Inside a small turntable, a worm wheel hangs under the slewing ring that carries the disc, and this piece joins the two. Measure upward from the wheel's middle plane. The wheel's web is 6 mm thick with a 50.1 mm bore, and its rim leaves 84 mm clear up to 10 mm. Under the web comes a 6 mm clamp ring with a 50.4 mm bore.

The slewing ring's face is at 31.5 mm, with a 50 mm bore and M5 threads on a 65 mm circle. Four long M5 screws pass from below through everything. The case's opening is 104 mm. The wheel passes on up to 50 N m from teeth at 48 mm radius, in grease. Yearly need: 2,000.

At 50 N m the teeth push with 50 / 0.048 = 1,040 N, some 31 mm below the slewing ring, so the joint is bent as well as twisted. A broad face at each end resists that. The body is 78 mm across from 3 to 31.5 mm up, which leaves 3 mm of air inside the wheel's rim.

Spigots of 49.92 mm centre it at both ends. The upper one goes 3 mm into the slewing ring. The lower one is 9 mm long, so it passes the whole web and still centres the clamp ring.

The four screw holes are only 5.1 mm, close round the M5 shanks, which carry the torque at 50 / (4 × 0.0325) = 385 N each. The piece is turned from 6061-T6 tube, which already has most of the 41.9 mm bore, and drilled.

The model, in build123d:

```python
"""Wheel hub."""

import math
from typing import NamedTuple
from build123d import *

SLIP = 0.04
SHELL_H = 31
WHEEL_WEB = 3
WHEEL_HUB = 78
WHEEL_CLAMP = 6
SLEW_BORE = 50
SLEW_SCREWS = 65
Z = Vector(0, 0, 1)
PITCH = {2: 0.4, 2.5: 0.45, 3: 0.5, 4: 0.7, 5: 0.8, 6: 1, 8: 1.25}


class Holes(NamedTuple):
    """Like holes. places: (mouth, way into the piece). thread: its depth, if d is a thread's size."""
    places: list
    d: float
    depth: float
    thread: float = 0
    sink: float = 0  # countersink's diameter
    counter: tuple = ()  # counterbore's diameter and depth
    reamed: bool = False
    fine: float = 0  # pitch of a fine thread

    @property
    def core(self):
        """The drill's diameter."""
        if not self.thread:
            return round(self.d - 0.2, 1) if self.reamed else self.d
        size = self.d - (self.fine or PITCH[self.d])
        return round(size + 0.001, 2 if size < 3 else 1)

    @property
    def drilled(self):
        return self.depth + 0.6 * self.reamed


def polar(radius, degrees, z=0.0):
    return Vector(radius * math.cos(math.radians(degrees)), radius * math.sin(math.radians(degrees)), z)


def on_circle(diameter, count, z, way, start=0):
    return [(polar(diameter / 2, start + 360 * k / count, z), way) for k in range(count)]


def outline(corners, plane=Plane.XZ):
    """A closed sketch through corners; a third number is that corner's radius."""
    with BuildSketch(plane) as sketch:
        Polygon(*[c[:2] for c in corners], align=None)
        for c in corners:
            if len(c) > 2:
                fillet(sketch.vertices().sort_by_distance((c[0], c[1], 0))[0], c[2])
    return sketch.sketch


def turned(corners):
    """A half section of (radius, z), revolved about z."""
    with BuildPart() as body:
        revolve(outline(corners), Axis.Z)
    return body.part


def drill(*patterns):
    """Cuts the holes out of the part that is being built."""
    for h in patterns:
        r = h.d / 2
        if h.counter:
            mouth = [(h.counter[0] / 2, -0.2), (h.counter[0] / 2, h.counter[1]), (r, h.counter[1])]
        elif h.sink:
            mouth = [(h.sink / 2 + 0.2, -0.2), (r, h.sink / 2 - r)]
        else:
            mouth = [(r, -0.2)]
        full = h.thread or h.depth + 0.5 * h.reamed
        floor = [(r, full), (h.core / 2, full), (h.core / 2, h.drilled)] if h.core < h.d else [(r, full)]
        tool = turned([(0, -0.2), *mouth, *floor, (0, h.drilled)])
        add([Plane(at, z_dir=way).location * tool.solid() for at, way in h.places], mode=Mode.SUBTRACT, clean=False)


def wheel_screw_holes(z, depth, d=5.1):
    """Close round the screws, whose shanks carry the torque."""
    return Holes(on_circle(SLEW_SCREWS, 4, z, Z), d, depth)


def wheel_hub_section():
    r, low, top = SLEW_BORE / 2 - SLIP, -WHEEL_WEB - WHEEL_CLAMP / 2, SHELL_H + 0.5
    return [(r - 4, low), (r - 0.5, low), (r, low + 0.5), (r, WHEEL_WEB), (WHEEL_HUB / 2, WHEEL_WEB), (WHEEL_HUB / 2, top), (r, top), (r, top + 2.5), (r - 0.5, top + 3), (r - 4, top + 3)]


def wheel_hub_holes():
    return wheel_screw_holes(WHEEL_WEB, SHELL_H)


with BuildPart() as hub:
    revolve(outline(wheel_hub_section()), Axis.Z)
    drill(wheel_hub_holes())

result = hub.part
```
